A robot's gripper is kept level by a linkage. This rod joins the bell crank at the elbow to the wrist.

- The pins are parallel and 1,300 mm apart.
- Datum: y = 0 is midway between the two pins' boss faces. The elbow pin starts at y = -37.5 and points to +y. The wrist pin starts at y = +37.5 and points to -y.
- Each pin carries two taper bearings, 30 x 55 x 20 mm, from 12 to 52 mm off its boss face, and a 40 x 50 x 7 mm seal between them and the boss.
- An 86 mm cap closes each eye, 72 mm off the boss face, on three M5 screws on a 70 mm circle.
- Load: 10 kN of push or pull, with hard stops allowed for.
- Grease must stay in and cardboard dust out.
- Quantity: 500 a year.

The pins face each other, so both eyes fit in the same 69 mm band, each with 3 mm of air to its own boss. The rod can run straight from eye to eye in the middle plane. The bearing pairs' centres lie only 5.5 mm to either side of that plane, so the pull bends the rod little.

Push decides the shank. I give it an I-section 38 mm high and 34 mm wide, with 9 mm flanges and a 14 mm web. Sideways, its weaker way, it buckles at about pi^2 x 165,000 x 63,500 / 1,300^2 = 61 kN, six times the load.

Each eye is 88 mm across. It is bored 55 mm from the cap's side for both bearings, then 50 mm for the seal, so one setting finishes the eye.

Ductile iron cast in sand forms eyes, flanges and pockets together, with draft from the middle plane. The eyes open to opposite sides, so the rod is turned over in V-blocks between borings.

CAD program (CadQuery, mm):

```python
"""Upper rod. The elbow pin stands at x = 0 and the wrist pin at x = -1300. Here y is the robot's own, positive to its right: the brief's y = 0 lies at y = -178.5."""

import math
import cadquery as cq

DRAFT = 1.2
BLEND = 8
LEAD = 1
FOREARM = 1300
BEARING_OUTER = 55
SEAL_OUTER = 50
BOSS_T = 46
EYE_D = 88
EYE_GAP = 3
EYE_TOP = 72
EYE_SEAT = 12
CAP_SCREW_CIRCLE = 70
HORN_Y = -262
WRIST_HORN_Y = -141
BELL_Y = HORN_Y + BOSS_T
UPPER_ROD_Y = (BELL_Y + WRIST_HORN_Y) / 2
MIDDLE = (0, UPPER_ROD_Y, 0)
WIDE = 38
THICK = 34
RIBS = (130, 195)


def drafted(x0, x1, wide, radius, y, depth, edge=4):
    """A rounded oblong, widest at y, running depth towards -y with draft and rounded edges."""
    shape = cq.Sketch().rect(x1 - x0, wide).vertices().fillet(radius)
    return (
        cq.Workplane("XZ", origin=((x0 + x1) / 2, y, 0))
        .placeSketch(shape)
        .extrude(depth, taper=DRAFT)
        .faces("<Y")
        .edges()
        .fillet(edge)
    )


def turned(*points):
    """A turned piece through (diameter, y), with y = 0 at the milled face of the elbow eye."""
    return (
        cq.Workplane("XY", origin=(0, BELL_Y + EYE_TOP, 0))
        .polyline([(d / 2, y) for d, y in points])
        .close()
        .revolve(360, (0, 0, 0), (0, 1, 0))
    )


# The bar, with pockets between its ribs on both sides
skin = drafted(20 - FOREARM, -20, WIDE, 8, UPPER_ROD_Y, THICK / 2).mirror("XZ", MIDDLE, union=True)
ends = [65 - FOREARM, *(x - FOREARM for x in RIBS), -65]
for a, b in zip(ends, ends[1:]):
    pocket = drafted(a + 5, b - 5, WIDE - 18, 7, UPPER_ROD_Y + THICK, THICK - 7)
    skin = skin.cut(pocket).cut(pocket.mirror("XZ", MIDDLE))

# The eyes, widest at the middle of the bar
eye = (
    cq.Workplane("XZ", origin=MIDDLE)
    .circle(EYE_D / 2)
    .extrude(UPPER_ROD_Y - BELL_Y - EYE_GAP, taper=DRAFT)
    .mirror("XZ", MIDDLE, union=True)
    .faces("<Y")
    .edges()
    .fillet(3)
)
wrist_eye = eye.rotate((-FOREARM / 2, UPPER_ROD_Y, 0), (-FOREARM / 2, UPPER_ROD_Y, 1), 180)
skin = skin.union(eye).union(wrist_eye)

# The blends between the eyes and the bar
elbow_joint = cq.selectors.BoxSelector(
    (-46, UPPER_ROD_Y - 18, -20), (-38, UPPER_ROD_Y + 18, 20)
)
wrist_joint = cq.selectors.BoxSelector(
    (38 - FOREARM, UPPER_ROD_Y - 18, -20), (46 - FOREARM, UPPER_ROD_Y + 18, 20)
)
skin = skin.edges(elbow_joint + wrist_joint).fillet(BLEND)

# The bearing and seal bores, the first with a lead-in
seats = turned(
    (0, 0),
    (BEARING_OUTER + 2 * LEAD, 0),
    (BEARING_OUTER, -LEAD),
    (BEARING_OUTER, EYE_SEAT - EYE_TOP),
    (SEAL_OUTER, EYE_SEAT - EYE_TOP),
    (SEAL_OUTER, -EYE_TOP),
    (0, -EYE_TOP),
)

# The blind tapped M5 holes for the cap screws
core = 4.2
tapped = turned((0, 0), (5, 0), (5, -10.6), (core, -10.6), (core, -12.2), (0, -12.2 - 0.182 * core))
for angle in (0, 120, 240):
    x = CAP_SCREW_CIRCLE / 2 * math.cos(math.radians(angle))
    z = CAP_SCREW_CIRCLE / 2 * math.sin(math.radians(angle))
    seats = seats.union(tapped.translate((x, 0, z)))

wrist_seats = seats.mirror("XZ", MIDDLE).translate((-FOREARM, 0, 0))

result = skin.cut(seats).cut(wrist_seats)
```
